Two short pivots carry a small actuator between its side plates; this is one of them, and we need 2,000 a year. Take the actuator's outer surface as zero, outwards positive.

Inwards there is a reamed 3.0 mm hole through a wall 4.5 mm thick, with electrical terminals right behind it. Outwards, a spacing collar of 3.6 mm bore fills the gap up to the plate and must stay fixed to the pivot. The plate lies from 1.0 to 4.0 mm and has a 3.0 mm hole, in which the pivot rocks by 3.3°. A standard E-clip, 0.4 mm thick for a 2 mm groove, keeps the plate on.

The load is 175 N across the pivot at the end of each stroke. It is greased, but open to damp and grass.

The damp and the small diameter point to stainless steel; 303 turns cleanly. The journal and clip groove are cut first, then the press shank.

The shank is 3.03 mm across, 0.03 mm over its hole, and 4.5 mm long, so it fills the wall and stops short of the terminals. A shoulder, 3.62 mm across and 0.8 mm long, stops the stub at the right depth and takes the collar as a press fit. The journal is 2.95 mm, which leaves 0.05 mm to rock in.

The groove starts at 4.05 mm, just outside the plate, and is 0.5 mm wide for the 0.4 mm clip. The stub ends at 6 mm.

Bending is worst at the actuator's surface: 175 N × 2.5 mm to the plate's middle, over 2.7 mm³, is about 160 MPa.

The model, in CadQuery:

```python
"""Pivot stub. Its shoulder stops on the actuator's outer surface at z = 0; z points outwards."""

import cadquery as cq

PLATE_T = 3
PLATE_GAP = 20
PRESS = 0.02  # interference of the collar
RUNNING_PLAY = 0.05
LEAD_IN = 0.3
HOUSING_D = 18
STUB_D, STUB_L = 3, 6  # what stands outside the actuator
COLLAR_BORE = 3.6
STUB_SHANK, STUB_PRESS, STUB_SHOULDER_D, STUB_SHOULDER_L = 4.5, 0.03, COLLAR_BORE + PRESS, 0.8
CLIP_GROOVE_D = 2
CLIP_GROOVE_W = 0.5


def half_section(*points):
    """The section of a round piece, as (diameter, z) points."""
    return cq.Workplane("XZ").polyline([(d / 2, z) for d, z in points]).close()


GROOVE_Z = (PLATE_GAP - HOUSING_D) / 2 + PLATE_T + RUNNING_PLAY

shank, journal = STUB_D + STUB_PRESS, STUB_D - RUNNING_PLAY
stub = half_section(
    (0, -STUB_SHANK), (shank - 2 * LEAD_IN, -STUB_SHANK), (shank, LEAD_IN - STUB_SHANK), (shank, 0), (STUB_SHOULDER_D, 0),
    (STUB_SHOULDER_D, STUB_SHOULDER_L), (journal, STUB_SHOULDER_L), (journal, GROOVE_Z), (CLIP_GROOVE_D, GROOVE_Z),
    (CLIP_GROOVE_D, GROOVE_Z + CLIP_GROOVE_W), (journal, GROOVE_Z + CLIP_GROOVE_W), (journal, STUB_L - LEAD_IN), (journal - 2 * LEAD_IN, STUB_L), (0, STUB_L),
).revolve(360, (0, 0), (0, 1))

result = stub
```
